This plate hangs a dispensing head, 80 N centred 0.1 m ahead, on two rear lugs and carries its vertical belt axis; a belt clamp passes 1.5 mm before it. Positions are (up, left) in mm from a point on the belt line: lugs M5 (−134.5/−49.5, 11/25), pins 4 mm (−49.5, 36), (−134.5, 0); rear motor (112, 0), pilot 38.1, M4 on 47.14 square, face 6 behind the front; 15 mm rail M4 (−105/−45/15/75, 42); stops M4 (−137/107, 33.5/50.5); idler M4 (−119, ±8.5), (−102, 14); sensor M3 (79, ±9.5); posts and earth M4 (125, −21), (137, 15), (55, 5); rear brackets M4 (15, −5/15), M5 (−9, −19/−2), M3 (−14/8, 57); cables (130.5, 49), (79, 0). A cover, inside −29.5 to 65.5 left, takes edge M3 at −137/−66/5/76 up, a floor M3 at −6/42 left; 300 yearly.

Nearly everything in the head bolts to this piece, so one flat plate, milled from 6061-T6 and anodised, keeps all the positions in one piece. It is 8 mm thick. The lugs' M5 heads sink 5.2 mm into the front, because the belt clamp would strike one of them if they stood proud.

At the motor a pocket in the rear face takes the plate down to 6 mm and sets the motor's face where the drive needs it. Two pins pressed in beside the rail give it a straight line to lie against.

The width of 94.4 mm leaves 0.3 mm on each side inside the cover for paint. Chamfers of 2 mm on the top corners lead the cover on as it is lowered. The length of 284.5 mm takes in the lug screws below and the motor above. Most threads run right through, and a 16 mm hole passes the cables, a 4.5 mm one the sensor's lead.

CAD program (FreeCAD, mm):

```python
"""Back plate, lying on its rear face: x is the brief's up, y its left, and z = 0 is the front face.

So UP and DOWN below are the plate's front and rear, LEFT its lower edge, FRONT its right edge and REAR its left one.
"""

import math

import FreeCAD as App
import Part
from FreeCAD import Vector

LEFT = Vector(-1, 0, 0)
FRONT = Vector(0, -1, 0)
REAR = Vector(0, 1, 0)
DOWN = Vector(0, 0, -1)
UP = Vector(0, 0, 1)
BOTH = (-1, 1)
PITCH = {2.5: 0.45, 3: 0.5, 4: 0.7, 5: 0.8, 6: 1.0}
CLEAR = {3: 3.4, 4: 4.5, 5: 5.5, 6: 6.6}
CBORE = {3: 6.5, 4: 8, 5: 10}
TIGHT = 0.02
DOWEL_D = 4
SLIP = 0.03
PRESSED, SLIPPED = DOWEL_D - TIGHT, DOWEL_D + SLIP
SHEET = 1.5  # thickness of the cover's steel
FOOT_H = 20
FLOOR_T = 6
CARRIAGE_W = 24
MOTOR_BOLTS = 47.14
MOTOR_PILOT = 38.1
OVERRUN = 2
FLAG_U = 29
SENSOR_HOLES = 19
ANCHOR_U = 24
ANCHOR_T = 12
ANCHOR_SCREWS = 17
FORK_LOCK = (-13, 14)
BUFFER_H = 8
Z_STOP_T = 8
STOP_SCREWS = {**dict.fromkeys("yx", [(11.5, 0), (20, 0)]), "z": [(Z_STOP_T / 2, s * 8.5) for s in BOTH]}
STROKE = {"y": 350, "x": 300, "z": 100}
MOTOR_U = {"y": 262, "x": 210, "z": 112}
CENTRES = {"y": 477, "x": 402, "z": 201}  # belts of 1014, 864 and 462
POSE = {"y": -170, "x": -15, "z": 26}  # the belt clamp, from the middle of its travel
AXES = "yxz"
HALF = {a: STROKE[a] / 2 + OVERRUN for a in AXES}
IDLER_U = {a: MOTOR_U[a] - CENTRES[a] for a in AXES}
SENSOR_U = {a: HALF[a] + FLAG_U - OVERRUN for a in AXES}
GUIDE = {
    "y": dict(w=15, h=10, pitch=40, holes=11, screw=3, seat=5.5, block=(42, 32, 16), gap=4, bolts=(20, 25), deep=4, span=96, rails=(-30, 30), mid=0),
    "x": dict(w=12, h=8, pitch=25, holes=16, screw=3, seat=3.5, block=(45.4, 27, 13), gap=3, bolts=(20, 20), deep=3.5, span=96, rails=(-27.5, 27.5), mid=0),
    "z": dict(w=15, h=12.5, pitch=60, holes=4, screw=4, seat=7.2, block=(57, 34, 24), gap=4.5, bolts=(26, 26), deep=6, span=116, rails=(42,), mid=-15),
}
RAIL_W = {a: CARRIAGE_W - GUIDE[a]["block"][2] for a in AXES}
DATUM_V = {a: GUIDE[a]["rails"][-1] - GUIDE[a]["w"] / 2 for a in AXES}  # the rails' inner sides lie against a shoulder, or on Z against two pins
COLUMN_H = 500
TOP_Z = FOOT_H + COLUMN_H
BEAM_H = 90
BEAM_Z = TOP_Z - BEAM_H / 2
LUG_FOOT = (7, 42.5)
LUG_FOOT_PIN = (-18, LUG_FOOT[1])
HEAD_X = POSE["x"]
HEAD_W = 98
COVER_SCREW_Z = [430 + 71 * k for k in range(4)]
HOOD_PLAY, HOOD_LEAD = 0.3, 2  # room for the paint on each side of the back plate, and the lead-in at its top
BACK_T, BACK_W, BACK_Z = 8, HEAD_W - 2 * (SHEET + HOOD_PLAY), (425.5, 710)
Z_BELT_X = 3
Z_MID = 567
FLOOR_SCREWS = 48
SPRING_V = -21
SPRING_U = (-78, 125)
HEAD_HOLE = (-46, 697.5, 16)  # cable hole of the back plate: x, z, diameter
HEAD_EARTH, CABLE_POST = (-2, 622), (-12, 704)
BRACKET_X = -2
BRACKET_SCREWS = 20
BRACKET_Z = 582
SOLENOID_X, SOLENOID_Z, SOLENOID_HOLES = -44, 545, [(-10, 8), (-10, 30)]
RING_Z = 550
RING_H = 16
RING_SCREW_X = (5, 22)


def facing(point, normal):
    """A place on a face, with z along its outward normal."""
    return App.Placement(Vector(*point), App.Rotation(Vector(0, 0, 1), normal))


def on(normal, hole, *points):
    """Copies of a hole, sunk into a face at these points."""
    return [hole.transformed(facing(p, normal).toMatrix()) for p in points]


def grid(a, b, at=(0, 0)):
    """The corners of an a x b bolt pattern."""
    return [(at[0] + i * a / 2, at[1] + j * b / 2) for i in BOTH for j in BOTH]


def bore(d, depth):
    return Part.makeCylinder(d / 2, depth, Vector(0, 0, -depth))


def tapped(m, depth, blind=True):
    """A thread; a blind one has its tap drill three pitches deeper, with the drill's point."""
    if not blind:
        return bore(m, depth)
    core, floor = (m - PITCH[m]) / 2, depth + 3 * PITCH[m]
    return _pin((m / 2, 0), (m / 2, -depth), (core, -depth), (core, -floor), (0, -floor - core * math.tan(math.radians(20))))


def clearance(m, depth, counterbore):
    head, shank = CBORE[m] / 2, CLEAR[m] / 2
    return _pin((head, 0), (head, -counterbore), (shank, -counterbore), (shank, -depth), (0, -depth))


def lead_in(d, depth, size=0.5):
    """A bore with a chamfered mouth."""
    return _pin((d / 2 + size, 0), (d / 2, -size), (d / 2, -depth), (0, -depth))


def reamed(d, depth):
    """A pin's hole with its lead-in."""
    return lead_in(d, depth, 0.3)


def _pin(*profile):
    points = [Vector(r, 0, z) for r, z in ((0, 0), *profile, (0, 0))]
    return Part.Face(Part.makePolygon(points)).revolve(Vector(0, 0, 0), Vector(0, 0, 1), 360)


def rail_holes(a):
    g = GUIDE[a]
    return [(g["mid"] + (k - (g["holes"] - 1) / 2) * g["pitch"], v) for v in g["rails"] for k in range(g["holes"])]


def stop_seats(a):
    """Where the end stops stand, one at each end of every rail, each with x pointing away from the carriage."""
    g = GUIDE[a]
    return [
        App.Placement(
            Vector(g["mid"] + s * (HALF[a] + g["span"] / 2 + BUFFER_H), v, RAIL_W[a]),
            App.Rotation(Vector(0, 0, 1), 90 - 90 * s),
        )
        for v in g["rails"]
        for s in BOTH
    ]


def anchor_holes(a):
    return [(IDLER_U[a] - ANCHOR_U - ANCHOR_T / 2, s * ANCHOR_SCREWS / 2) for s in BOTH]


def drive_holes(a, floor):
    """What a belt drive needs in its floor, which is that thick."""
    holes = on(DOWN, lead_in(MOTOR_PILOT + 0.1, FLOOR_T), (MOTOR_U[a], 0, -FLOOR_T))
    thread = tapped(4, 8) if RAIL_W[a] else tapped(4, FLOOR_T, False)
    holes += on(DOWN, thread, *[(u, v, -FLOOR_T) for u, v in grid(MOTOR_BOLTS, MOTOR_BOLTS, (MOTOR_U[a], 0))])
    thread = tapped(3, 7.5) if RAIL_W[a] else tapped(4, floor, False)
    holes += on(UP, thread, *[(u, v, RAIL_W[a]) for u, v in rail_holes(a)])
    thread = tapped(4, 7.5) if RAIL_W[a] else tapped(4, floor, False)
    holes += on(UP, thread, *[at.multVec(Vector(x, y, 0)) for at in stop_seats(a) for x, y in STOP_SCREWS[a]])
    holes += on(UP, tapped(3, floor, False), *[(SENSOR_U[a], s * SENSOR_HOLES / 2, 0) for s in BOTH])
    holes += on(UP, bore(4.5, floor), (SENSOR_U[a], 0, 0))  # sensor lead
    holes += on(UP, tapped(4, floor, False), (IDLER_U[a] + FORK_LOCK[0], FORK_LOCK[1], 0), *[(u, v, 0) for u, v in anchor_holes(a)])
    return holes


def on_back(x, z, w=0):
    """A point given by the machine's x (to the right of its middle) and z (up from the bench), as up and left on the plate."""
    return z - Z_MID, Z_BELT_X - x, w


LUG_SCREWS = grid(2 * LUG_FOOT[0], 2 * LUG_FOOT[1], (HEAD_X, BEAM_Z))
RAIL_PINS = [(GUIDE["z"]["mid"] + s * GUIDE["z"]["pitch"], DATUM_V["z"] - DOWEL_D / 2) for s in BOTH]

(u0, v0, _), (u1, v1, _) = on_back(HEAD_X + BACK_W / 2, BACK_Z[0]), on_back(HEAD_X - BACK_W / 2, BACK_Z[1])
outline = [
    (u0, v0),
    (u1 - HOOD_LEAD, v0),
    (u1, v0 + HOOD_LEAD),
    (u1, v1 - HOOD_LEAD),
    (u1 - HOOD_LEAD, v1),
    (u0, v1),
    (u0, v0),
]
plate = Part.Face(Part.makePolygon([Vector(u, v, -BACK_T) for u, v in outline])).extrude(Vector(0, 0, BACK_T))

# seat of the motor
seat_u = MOTOR_U["z"] - 29
seat = Part.makeBox(u1 + 10 - seat_u, 29 - (v0 - 10), BACK_T - FLOOR_T, Vector(seat_u, v0 - 10, -BACK_T))
seat = seat.makeFillet(4.5, [e for e in seat.Edges if e.BoundBox.ZLength > 1])
plate = plate.cut(seat)

holes = drive_holes("z", BACK_T)
holes += on(UP, clearance(5, BACK_T, 5.2), *[on_back(x, z) for x, z in LUG_SCREWS])
holes += on(DOWN, reamed(SLIPPED, BACK_T), *[on_back(HEAD_X + k * LUG_FOOT_PIN[0], BEAM_Z + k * LUG_FOOT_PIN[1], -BACK_T) for k in BOTH])
holes += on(UP, reamed(PRESSED, BACK_T), *[(u, v, 0) for u, v in RAIL_PINS])
holes += on(UP, bore(HEAD_HOLE[2], BACK_T), on_back(*HEAD_HOLE[:2]))
holes += on(
    UP,
    tapped(4, BACK_T, False),
    (SPRING_U[1], SPRING_V, 0),
    on_back(*HEAD_EARTH),
    on_back(*CABLE_POST),
    *[on_back(BRACKET_X + s * BRACKET_SCREWS / 2, BRACKET_Z) for s in BOTH],
)
holes += on(UP, tapped(5, BACK_T, False), *[on_back(x, RING_Z + RING_H / 2) for x in RING_SCREW_X])
holes += on(UP, tapped(3, BACK_T, False), *[on_back(SOLENOID_X + x, SOLENOID_Z + z) for x, z in SOLENOID_HOLES])
for v, normal in ((v0, FRONT), (v1, REAR)):
    holes += on(normal, tapped(3, 5.5), *[(z - Z_MID, v, -BACK_T / 2) for z in COVER_SCREW_Z])
holes += on(LEFT, tapped(3, 5.5), *[on_back(HEAD_X + s * FLOOR_SCREWS / 2, BACK_Z[0], -BACK_T / 2) for s in BOTH])

result = plate.cut(holes).removeSplitter()
Part.show(result)
```
